- The product chamber round a 57 mm rotor at 7860 rpm. Datum: lower face and axis.
- Below: a seal housing enters with a 53.95 mm spigot, 6.9 mm high, which completes the floor.
- Above: a 108 mm stator ring rests at 30 mm, with a spigot 75.92 mm across and 4.5 mm long. Its teeth, 62.1 mm across, reach down to 21.3 mm.
- Stator's water channel: radius 39 to 49 mm, open downward. Feed it from a G 1/8 port at 0°.
- O-rings: 69.57 x 1.78 and 101.32 x 1.78 toward the stator; 8 x 3 round each stud at the lower face; 50.52 x 1.78 in a groove of the seal housing's spigot, sealing on the bore round it.
- Two M8 studs at radius 44, at 90° and 270°. A 4 mm dowel at 45°, same radius, stands 4.5 mm out of the stator.
- Outlet stub at 180°: 20 mm outside, 16 mm bore, joined without a crevice; the chamber should drain.
- 3 bar, 100 °C, salty and mildly acid products. 200 a year.

The outlet must join without a crevice, so it is welded right through and reamed with the housing. That calls for 316L, turned from bar. A 24 mm flat, 1.5 mm deep, gives the stub a square seat.

The chamber is 68 mm across, leaving 3 mm round the stator's teeth. Its floor is 6.9 mm up, level with the seal housing. The outlet's axis at 15 mm puts the bottom of its bore at 7 mm, so the chamber drains almost fully. A 4 mm radius at the floor's edge wipes clean.

Pressure hardly matters: 0.3 x 34 / 20 is 0.5 MPa. The studs and seals set the 108 mm outside, which leaves 1.3 mm beyond the larger face groove.

Face grooves 1.35 mm deep squeeze the 1.78 mm rings by 24 %. A 90° cone at each stud presses its ring onto stud and seal housing. The water port meets a 6 mm hole drilled down from the top face, and a 5 mm hole clears the dowel.

CAD program (CadQuery, mm):

```python
"""Pump housing."""

from math import cos, radians, sin
import cadquery as cq

G18 = 9.728  # G 1/8, ISO 228
PITCH = {4: 0.7, 5: 0.8, 6: 1, 8: 1.25, 10: 1.5, G18: 0.907}
TAP_DRILL = {4: 3.3, 5: 4.2, 6: 5, 8: 6.8, 10: 8.5, G18: 8.8}
GROOVE_W = 2.4
GROOVE_DEEP = 1.35
SPOT_D = 15
SPOT_DEEP = 1.5
HEAD_D = 108
PUMP_H = 30
CHAMBER_D = 68
CHAMBER_R = 4
SPIGOT_D = 76
SPIGOT_H = 4.5
FLOOR_D = 54
FLOOR_T = 6.9
INNER_GROOVE, OUTER_GROOVE = 72.4, 103  # mean diameters
PORT_D = 6
PORT_THREAD = 11
STUD_R, STUD_HOLE = 44, 8.5
STUD_SEAT_D = 16.4
DOWEL_ANGLE = 45
DOWEL_HOLE, DOWEL_DEEP = 5, 5.5
OUTLET_Z = 15
OUTLET_SEAT = 24
OUTLET_IN = 1.5
DN15 = dict(d=34, pitch=25.4 / 8, length=12, bore=16, cone=4, inside=18, outside=25.8, groove=3)  # Rd 34 x 1/8
EDGE = 0.3  # chamfer


def polar(r, angle):
    return r * cos(radians(angle)), r * sin(radians(angle))


def sink(plane, origin, d, depth):
    """Cutter for a round hole, going in against the plane's normal."""
    return cq.Workplane(plane, origin=origin).circle(d / 2).extrude(-depth)


def drilled(d, depth):
    """How deep a blind thread is drilled."""
    return round(depth + 2 * PITCH[d], 1)


def face_grooves(h):
    """Mean diameter and top of the two O-ring grooves in a ring of the head."""
    return (INNER_GROOVE, h - SPIGOT_H), (OUTER_GROOVE, h)


DOWEL = polar(STUD_R, DOWEL_ANGLE)

# Half section, with the recess for the next ring's spigot
part = (
    cq.Workplane("XZ")
    .moveTo(FLOOR_D / 2 + 1, 0)
    .lineTo(HEAD_D / 2 - EDGE, 0)
    .lineTo(HEAD_D / 2, EDGE)
    .lineTo(HEAD_D / 2, PUMP_H - EDGE)
    .lineTo(HEAD_D / 2 - EDGE, PUMP_H)
    .lineTo(SPIGOT_D / 2 + EDGE, PUMP_H)
    .lineTo(SPIGOT_D / 2, PUMP_H - EDGE)
    .lineTo(SPIGOT_D / 2, PUMP_H - SPIGOT_H)
    .lineTo(CHAMBER_D / 2, PUMP_H - SPIGOT_H)
    .lineTo(CHAMBER_D / 2, FLOOR_T + CHAMBER_R)
    .tangentArcPoint((CHAMBER_D / 2 - CHAMBER_R, FLOOR_T), relative=False)
    .lineTo(FLOOR_D / 2 + EDGE, FLOOR_T)
    .lineTo(FLOOR_D / 2, FLOOR_T - EDGE)
    .lineTo(FLOOR_D / 2, 1)
    .close()
    .revolve(360, (0, 0, 0), (0, 1, 0))
)

for d, z in face_grooves(PUMP_H):
    part = part.cut(
        cq.Workplane("XY", origin=(0, 0, z))
        .circle(d / 2 + GROOVE_W / 2)
        .circle(d / 2 - GROOVE_W / 2)
        .extrude(-GROOVE_DEEP)
    )

# Stud holes, countersunk from below
part = (
    part.copyWorkplane(cq.Workplane("YX"))
    .pushPoints([(STUD_R, 0), (-STUD_R, 0)])
    .cskHole(STUD_HOLE, STUD_SEAT_D, 90)
)

part = part.cut(sink("XY", (*DOWEL, PUMP_H), DOWEL_HOLE, DOWEL_DEEP))

# outlet
outlet = (-HEAD_D / 2, 0, OUTLET_Z)
part = part.cut(sink("ZY", outlet, OUTLET_SEAT, OUTLET_IN))
part = part.cut(sink("ZY", outlet, DN15["bore"], HEAD_D / 2))

# jacket port
port = (HEAD_D / 2, 0, OUTLET_Z)
part = part.cut(sink("YZ", port, SPOT_D, SPOT_DEEP))
part = part.cut(sink("YZ", port, G18, PORT_THREAD))
part = part.cut(sink("YZ", port, TAP_DRILL[G18], drilled(G18, PORT_THREAD)))
part = part.cut(sink("XY", (STUD_R, 0, PUMP_H), PORT_D, PUMP_H - OUTLET_Z))

result = part
```
